Copper lines run from the back of a vacuum drying chamber to its gauge and to its vent valve. Each starts at a stub in the chamber's back wall, and that stub is your part.

Take the wall's inner face as datum. The wall is 4 mm stainless steel with a 12.2 mm hole. Outside it, insulation reaches to 79 mm, with a 16 mm hole for the stub. The line is soft copper tube, 6 mm outside and 4 mm inside. It comes straight toward the wall, with its nearest bend beginning at 127 mm. It is held by a compression nut, M10 x 1, with an olive. The nut covers 8 mm of the stub's thread, and a spanner must reach it with the insulation in place.

The joint to the wall must be leak-tight, permanent and free of crevices on the inside. The chamber runs at up to 200 °C, under vacuum and with water vapour. Make it for 1200 pieces a year.

The stub brings a vacuum connection out through hot insulation, so it is turned from 14 mm bright bar in 304, which welds to the wall and resists the vapour.

At the root a 12 mm spigot, 4 mm long, fills the wall's hole and ends flush inside, where a TIG weld closes it without a crevice. The 14 mm shoulder behind it stops on the wall's outer face and sets how far the stub reaches.

The stub is 96 mm long. The nut then ends 88 mm from the datum, 9 mm clear of the insulation. The outer end has the M10 x 1 thread, a cone for the olive and a socket of 6.1 mm that takes 8 mm of the tube.

The bore is drilled from both ends. A 4 mm hole from the socket to the chamber would be 88 / 4 = 22 diameters deep. So 8 mm is drilled from the chamber's end for 74 mm, and only a short 4 mm throat remains, as wide as the tube's bore.

The part in build123d (millimetres):

```python
"""Line stub. Origin at its outer end: M10 x 1 union for 6 mm tube"""

from build123d import *

DRILL_POINT = 0.3
EASE = 0.5  # chamfer on turned edges
INSIDE = 450
WALL = 4
STUB_END = 546
STUB_D = 14
STUB_BORE = 8
STUB_SPIGOT = 12
LINE_D = 6
LINE_WALL = 1
LINE_IN = 8
UNION = 10
LINE_SOCKET = LINE_D + 0.1


def turned(profile, mode=Mode.ADD):
    """Revolves a closed profile of (diameter, z) about Z."""
    with BuildSketch(Plane.XZ) as half:
        Polygon(*[(d / 2, z) for d, z in profile], align=None)
    revolve(half.sketch, Axis.Z, mode=mode)


STUB_L = STUB_END - INSIDE
STUB_ROOT = [(STUB_D, STUB_L - WALL), (STUB_SPIGOT, STUB_L - WALL), (STUB_SPIGOT, STUB_L), (STUB_BORE, STUB_L)]  # the spigot ends flush with the wall's inside
UNION_L, UNION_MOUTH, UNION_CONE, UNION_THROAT = 12, 8, 2.5, 22

throat = LINE_D - 2 * LINE_WALL
with BuildPart() as stub:
    turned([(UNION_MOUTH, 0), (UNION - 1.2, 0), (UNION, 0.6), (UNION, UNION_L), (STUB_D - 2 * EASE, UNION_L), (STUB_D, UNION_L + EASE), *STUB_ROOT, (STUB_BORE, UNION_THROAT),
            (throat, UNION_THROAT - DRILL_POINT * (STUB_BORE - throat)), (throat, LINE_IN), (LINE_SOCKET, LINE_IN), (LINE_SOCKET, UNION_CONE)])

result = stub.part
```
